We need the piece that joins a lift cylinder to its two pivot pins. Datum: the point where the cylinder's vertical axis crosses the pivot axis, which runs fore and aft.

The cylinder tube is 73 outside, in weldable structural steel, and is honed after everything is on it. Its lower end lies 39 below the datum, and an oil fitting begins 50 above. The fork's inner faces are 50 fore and 50 aft. A flanged plain bush goes in from each side: 28 outside, 10 deep under a flange 35 across and 1.5 thick. The beam's end is 80 inboard.

A jammed blade puts 27 kN on each bush, up on one and down on the other. The cylinder rocks by up to 21 degrees. The two bushes must lie truly in line, or the pins bind. It works in cement spray. One a machine, 60 a year.

The two bush seats have to be in line, and that decides the process. A block of S355 is milled, and both seats are bored through in one setting, to 27 mm. Separate bosses welded to the tube would pull out of line. The block's own weld can pull the seats a little too, so they are finished to 28 mm after it, with 1 mm lead-ins for pressing. The tube then bars the way through, so each seat is bored 11 deep from its own side, in one clamping, with the table turned half round between them.

Across the fork it is 96.6 wide. With two 1.5 mm flanges that leaves 0.4 of play in the 100 gap. The tube's hole is 73.2, so the wall at each seat is 11.7 thick and takes the bush's 10. The lead-in takes 1 of those 10 and the chamfer on the bush's end 0.4, so the bush presses on its seat with 27 kN / (28 x 8.6) = 112 MPa.

The block is 55 high, which keeps 13.5 of steel above and below each seat and stays clear of the tube's end and the oil fitting. It reaches 48 inboard and 58 outboard, so it can rock without meeting the beam. It is welded to the tube before honing, and before the seats are finished.

The part in CadQuery (millimetres):

```python
"""Trunnion collar."""

import cadquery as cq

CROSS_W = 120
CHEEK_T = 10
TRUNNION_BUSH = (28, 11.5, 35, 1.5)
COLLAR_W = CROSS_W - 2 * CHEEK_T - 2 * TRUNNION_BUSH[3] - 0.4
COLLAR_H = 55
BARREL_D = 73


def make_trunnion_collar():
    return (
        cq.Workplane("XY", origin=((58 - 48) / 2, 0, 0))
        .box(58 + 48, COLLAR_W, COLLAR_H)
        .edges("|Z")
        .fillet(4)
        .faces(">Z")
        .workplane(origin=(0, 0, 0))
        .hole(BARREL_D + 0.2)
        .faces(">Y")
        .workplane(origin=(0, 0, 0))
        .hole(TRUNNION_BUSH[0])  # drawn at the finished size; the block goes to the weld at 27
        .faces("<Y or >Y")
        .edges("%CIRCLE")
        .chamfer(1)  # leads the bush in
    )


result = make_trunnion_collar()
```
